A 65 mm wheel for a robot car needs a hard centre between its rubber tyre and the drive shaft. Everything is measured inward from the tyre's outer side. The tyre is 26 mm wide and hollow; its two beads are moulded with a 48 mm bore, and recesses 52 mm across and 1.2 mm deep at both sides take retaining edges. The shaft is 5.4 mm with flats 3.7 mm apart, its tip lies at 22.5 mm, and a fixed frame face lies at 30 mm. The wheel carries 2.9 N, passes up to 0.12 N m, and is pushed on and pulled off by hand. Indoors; 8,000 a year.

The shaft's tip lies deep inside the wheel, so the hub has to reach back to it. I mould the rim in ABS with a hub that reaches 29.1 mm in, ends 0.9 mm before the frame and grips 6.6 mm of shaft.

The socket's flats carry the torque. They are 0.02 mm under the shaft's size, but a mould will not hold that for every shot. Six small crush ribs stand about 0.04 mm proud inside the socket and keep the wheel on even if it comes out wide.

The tyre's seat is 49 mm, which stretches the 48 mm beads by 2%. Flanges of 52 mm hold them sideways. A seat between two flanges cannot be drawn straight out of a mould, so two slides form it.

Five spokes join hub and barrel. Behind each stands a rib 1 to 1.3 mm thick, deepest at the hub, where the bending from the tyre's load is greatest. Under the seat the barrel is 1.5 to 1.75 mm thick behind the spokes; in front of them it thins from 1.5 to 1.1 mm at the outer flange.

CAD program (CadQuery, mm):

```python
"""Rim."""

from math import cos, pi, radians, sin, sqrt, tan
import cadquery as cq

SIDES = (1, -1)
DRAFT = 0.7
TRACK = 142
TYRE_W = 26
SHEET = 1.5
RAIL_Y = 54  # outer face
CASE_T = 19
SHAFT_D = 5.4
SHAFT_FLATS = 3.7
SHAFT_OUT = 9
RIM_D, SEAT_D, RIM_FLANGE, RIM_BORE, LIP_BORE, LEDGE_BORE = 52, 49, 1.2, 46, 47.4, 42
LEDGE_Z = (-3.3, -4.7)
SPOKES, SPOKE_TIP, STAR_ROOT, STAR_FILLET = 5, 5.8, 10.2, 4.6
STAR_Z = (-0.5, -2.1, -2.7)  # face at the hub, face at the rim, back at the hub
CAP_D, CAP_Z, DISH_D, DISH_Z = 10, -0.9, 17.5, -3.1
STUD_D, STUD_CIRCLE, STUDS = 1.8, 13.6, 4
HUB_D, HUB_L, HUB_CORE = 8.2, 29.1, 3.5
SOCKET_PRESS, CRUSH_R, CRUSH, CRUSH_PITCH = 0.02, 0.65, 0.1, 2.2  # the flats drive the wheel; six crush ribs hold it on even if the socket comes out wide
RIB_T, RIB_Z = 1, (-15, -7)  # depth at the hub and at the rim


def both_sides(points):
    return [(x, s * y) for s in SIDES for x, y in points]


def row(count, pitch):
    return [((k - (count - 1) / 2) * pitch, 0) for k in range(count)]


SHAFT_TIP = CASE_T / 2 + SHAFT_OUT


def flatted(d, flats, z=0):
    x, y = sqrt(d**2 - flats**2) / 2, flats / 2
    return (
        cq.Workplane("XY", origin=(0, 0, z))
        .moveTo(-x, -y)
        .lineTo(x, -y)
        .threePointArc((d / 2, 0), (x, y))
        .lineTo(-x, y)
        .threePointArc((-d / 2, 0), (-x, -y))
        .close()
    )


def turned(points):
    return cq.Workplane("XZ").polyline(points).close().revolve(360, (0, 0, 0), (0, 1, 0))


RIM_BACK = [(0, LEDGE_Z[1]), (DISH_D / 2 + 1.2, LEDGE_Z[1]), (DISH_D / 2 + 1.6, STAR_Z[2]), (LEDGE_BORE / 2, LEDGE_Z[1]), (RIM_BORE / 2 - 0.25, LEDGE_Z[1]), (RIM_BORE / 2, -TYRE_W)]  # the hollow behind the spokes
FLANGE_ROOT = RIM_FLANGE + 0.2
SOCKET_FLOOR = SHAFT_TIP + RAIL_Y - SHEET - CASE_T / 2 - (TRACK + TYRE_W) / 2

corners = [(SEAT_D / 2, -SPOKE_TIP / 2), (SEAT_D / 2, SPOKE_TIP / 2), (STAR_ROOT * cos(pi / SPOKES), STAR_ROOT * sin(pi / SPOKES))]
outline = [
    (x * cos(a) - y * sin(a), x * sin(a) + y * cos(a))
    for a in [2 * pi * k / SPOKES for k in range(SPOKES)]
    for x, y in corners
]
plan = (
    cq.Sketch()
    .polygon(outline + outline[:1])
    .vertices(cq.selectors.BoxSelector((-STAR_ROOT - 1, -STAR_ROOT - 1, -1), (STAR_ROOT + 1, STAR_ROOT + 1, 1)))
    .fillet(STAR_FILLET)
)
star = turned([
    *RIM_BACK[:4], (LIP_BORE / 2, LEDGE_Z[1]), (LIP_BORE / 2, LEDGE_Z[0] + 0.3), (LEDGE_BORE / 2 + 0.6, STAR_Z[1]), (DISH_D / 2 + 2, STAR_Z[0]), (DISH_D / 2, STAR_Z[0]), (DISH_D / 2 - 0.6, DISH_Z),
    (CAP_D / 2 + 0.2, DISH_Z), (CAP_D / 2, CAP_Z - 0.5), (CAP_D / 2 - 0.5, CAP_Z), (0, CAP_Z),
]).intersect(
    cq.Workplane("XY", origin=(0, 0, LEDGE_Z[1])).placeSketch(plan).extrude(-LEDGE_Z[1], taper=8)
)

# behind each spoke
rib_l, rib_w = SEAT_D / 2 - 0.6, RIB_T + 0.3
draw_in = -2 * RIB_Z[0] * tan(radians(DRAFT))
rib = (
    cq.Workplane("XY", origin=(rib_l / 2, 0, STAR_Z[2] + 0.2))
    .rect(rib_l, rib_w)
    .workplane(offset=RIB_Z[0])
    .rect(rib_l - draw_in, rib_w - draw_in)
    .loft()
    .intersect(
        cq.Workplane("XZ")
        .polyline([
            (HUB_D / 2 - 0.5, RIB_Z[0]), (RIM_BORE / 2 + 0.2, RIB_Z[1]), (RIM_BORE / 2 + 0.2, LEDGE_Z[1] + 0.3), (LEDGE_BORE / 2, LEDGE_Z[1] + 0.3), (DISH_D / 2 + 1.4, STAR_Z[2] + 0.4),
            (DISH_D / 2 + 1, LEDGE_Z[1] + 0.3), (HUB_D / 2 - 0.5, LEDGE_Z[1] + 0.3),
        ])
        .close()
        .extrude(RIB_T, both=True)
    )
)

barrel = turned([
    *RIM_BACK[3:], (RIM_D / 2, -TYRE_W), (RIM_D / 2, RIM_FLANGE - TYRE_W), (SEAT_D / 2, FLANGE_ROOT - TYRE_W), (SEAT_D / 2, -FLANGE_ROOT), (RIM_D / 2, -RIM_FLANGE),
    (RIM_D / 2, 0), (LIP_BORE / 2, 0), (RIM_BORE / 2, LEDGE_Z[0]), (LEDGE_BORE / 2, LEDGE_Z[0]),
]).faces(">Z").edges("%CIRCLE").fillet(0.6)

hub = cq.Solid.makeCone(HUB_D / 2, HUB_D / 2 + 0.3, HUB_L + LEDGE_Z[1], cq.Vector(0, 0, -HUB_L))
rim = barrel.union(star).union(hub)
for k in range(SPOKES):
    rim = rim.union(rib.rotate((0, 0, 0), (0, 0, 1), 360 * k / SPOKES))

stud = cq.Solid.makeCone(STUD_D / 2, STUD_D / 2 - 0.2, 1.3)
rim = rim.union(
    cq.Workplane("XY", origin=(0, 0, DISH_Z))
    .polarArray(STUD_CIRCLE / 2, 45, 360, STUDS)
    .eachpoint(lambda loc: stud.moved(loc), True)
)

rim = rim.cut(flatted(SHAFT_D - SOCKET_PRESS, SHAFT_FLATS - SOCKET_PRESS, -HUB_L).extrude(HUB_L + SOCKET_FLOOR))
rim = rim.newObject(rim.faces("<Z").val().innerWires()[0].Edges()).chamfer(0.4)

ribs = [(s * ((SHAFT_D - CRUSH) / 2 + CRUSH_R), 0) for s in SIDES] + both_sides([(x, (SHAFT_FLATS - CRUSH) / 2 + CRUSH_R) for x, _ in row(2, CRUSH_PITCH)])
crush_rib = (
    cq.Workplane("XY")
    .circle(CRUSH_R)
    .extrude(HUB_L + SOCKET_FLOOR - 1)
    .union(cq.Solid.makeCone(CRUSH_R / 2, CRUSH_R, 1, cq.Vector(0, 0, -1)))
    .solids()
    .val()
)
rim = rim.union(
    cq.Workplane("XY", origin=(0, 0, 1.5 - HUB_L))
    .pushPoints(ribs)
    .eachpoint(lambda loc: crush_rib.moved(loc), True)
)
rim = rim.cut(cq.Solid.makeCone(HUB_CORE / 2, HUB_CORE / 2 - 0.2, CAP_Z - 1.8 - SOCKET_FLOOR, cq.Vector(0, 0, SOCKET_FLOOR)))

result = rim
```
